A toy robot's helmet has an opening for a tinted visor, with two red lights as eyes behind it. Heights are from the eyes, depths from the helmet's upright axis.

- The opening's corners are (±6.5, −11.2), (±14.6, −5.4), (±11.2, 8.4) and (±5, 7.2), with radii of 12, 2, 0.8 and 10 mm.
- Round it the helmet has an outer radius of 18.6 mm, a cylinder up to −1 and a sphere above, with a frame 0.7 mm high along the opening's edge. The wall is 1.5 mm thick.
- The lights reach 9.9 mm forward of the axis.
- A flat plate is screwed in behind, its face 7 mm forward of the axis. It reaches 0.8 mm beyond the opening.
- A thumb may push with 50 N, and the toy will fall off tables. No splinters, and nothing a child can pull out.
- 100,000 a year.

Falls and thumbs rule out brittle clear plastics, so the visor is polycarbonate, tinted blue and moulded in a polished tool. The tint has to hide the inside and still pass red light, which needs a test with the lights on.

It goes in from inside the helmet. The window fills the opening with 0.1 mm of play and lies 0.1 mm below the helmet's surface, so there is no edge to pick at. Round it runs a lip 1.2 mm wide, behind the helmet's wall. The visor can't be pulled out forward.

The window is 2.75 mm thick and the lip 1.3 mm. At the sides the material runs back to a flat, 7 mm forward of the axis, where the plate behind it bears. A push therefore goes into the plate, and the visor needs no glue that could cloud it. The inner surface stays well clear of the lights. The gate is on the lip, where the helmet hides its mark.

CAD program (build123d, mm):

```python
"""Visor. It goes in from inside; its lip lies behind the frame round the opening.

The eyes are at z = 159. The helmet's upright axis is x = y = 0, and -y is forward.
"""

import math
from functools import cache
from build123d import *

WALL = 1.5
DRAFT = 1
HEAD_R, HEAD_Z, HEAD_BOTTOM, JAW_R = 18.6, 158, 138.4, 7
VISOR = [(6.5, 147.8, 12), (14.6, 153.6, 2), (11.2, 167.4, 0.8), (5, 166.2, 10)]
VISOR_LIP = 1.2
VISOR_BACK_Y = -7


def level(axis, at=0):
    """The sketch plane across an axis. Its coordinates are (y, z), (x, z) or (x, y)."""
    return {"x": Plane.YZ.offset(at), "y": Plane.XZ.offset(-at), "z": Plane.XY.offset(at)}[axis]


def both(half):
    """A whole outline from its half."""
    return [*half, *((-u, *rest) for u, *rest in reversed(half))]


def outline(corners, inset=0):
    """A sketch through corners (u, v) or (u, v, radius), moved inward by inset."""
    points = [Vector(*corner[:2]) for corner in corners]
    way = math.copysign(1, sum(p.cross(q).Z for p, q in zip(points, points[1:] + points[:1])))
    moved, radii = [], []
    for before, here, after, corner in zip(points[-1:] + points, points, points[1:] + points[:1], corners):
        a, b = (Vector(0, 0, way).cross(side.normalized()) for side in (here - before, after - here))
        moved.append(here + (a + b) * (inset / (1 + a.dot(b))))
        radius = corner[2] if len(corner) > 2 else 0
        radii.append(radius and max(radius - inset * math.copysign(1, a.cross(b).Z * way), 0.5))
    with BuildSketch() as sketch:
        with BuildLine():
            FilletPolyline(*(moved if way > 0 else moved[::-1]), radius=radii if way > 0 else radii[::-1], close=True)
        make_face()
    return sketch.sketch


def pad(axis, shape, start, end, inset=0, edge=0, slope=DRAFT):
    """Corners or a sketch, raised along an axis from start to end with draft and a rounded top edge. With inset: the room inside it."""
    with BuildPart() as part:
        extrude(outline(shape, inset) if isinstance(shape, list) else shape, amount=abs(end - start) - inset, dir=(0, 0, 1))
        if slope:
            draft(part.faces().sort_by(Axis.Z)[1:-1], Plane.XY, slope)
        if edge - inset > 0.25:
            fillet(part.faces().sort_by(Axis.Z)[-1].edges(), edge - inset)
        if (end > start) == (axis == "y"):
            mirror(about=Plane.XY, mode=Mode.REPLACE)
    return level(axis, start) * part.part


def prism(axis, corners, start=-100, end=100, inset=0):
    """An outline run straight through."""
    return pad(axis, outline(corners, inset), start, end, slope=0)


def within(solid, *others):
    """What a solid has in common with others."""
    with BuildPart() as part:
        add(solid)
        for other in others:
            add(other, mode=Mode.INTERSECT)
    return part.part


@cache
def skull(inset=0):
    """The plain helmet: a dome on a drum with a rounded jaw."""
    radius, jaw_z = HEAD_R - inset, HEAD_BOTTOM + 0.5 + JAW_R
    with BuildPart() as part:
        with BuildSketch(Plane.XZ):
            with BuildLine():
                Line((0, HEAD_BOTTOM + inset), (HEAD_R - JAW_R, jaw_z - JAW_R + inset))
                CenterArc((HEAD_R - JAW_R, jaw_z), JAW_R - inset, -90, 90)
                Line((radius, jaw_z), (radius, HEAD_Z))
                CenterArc((0, HEAD_Z), radius, 0, 90)
                Line((0, HEAD_Z + radius), (0, HEAD_BOTTOM + inset))
            make_face()
        revolve(axis=Axis.Z)
    return part.part


with BuildPart() as part:
    add(within(skull(0.1), prism("y", both(VISOR), VISOR_BACK_Y, -25, inset=0.1)))
    add(within(skull(WALL + 0.05), prism("y", both(VISOR), VISOR_BACK_Y, -25, inset=-VISOR_LIP)))
    add(skull(WALL + 1.35), mode=Mode.SUBTRACT)

result = part.part
```
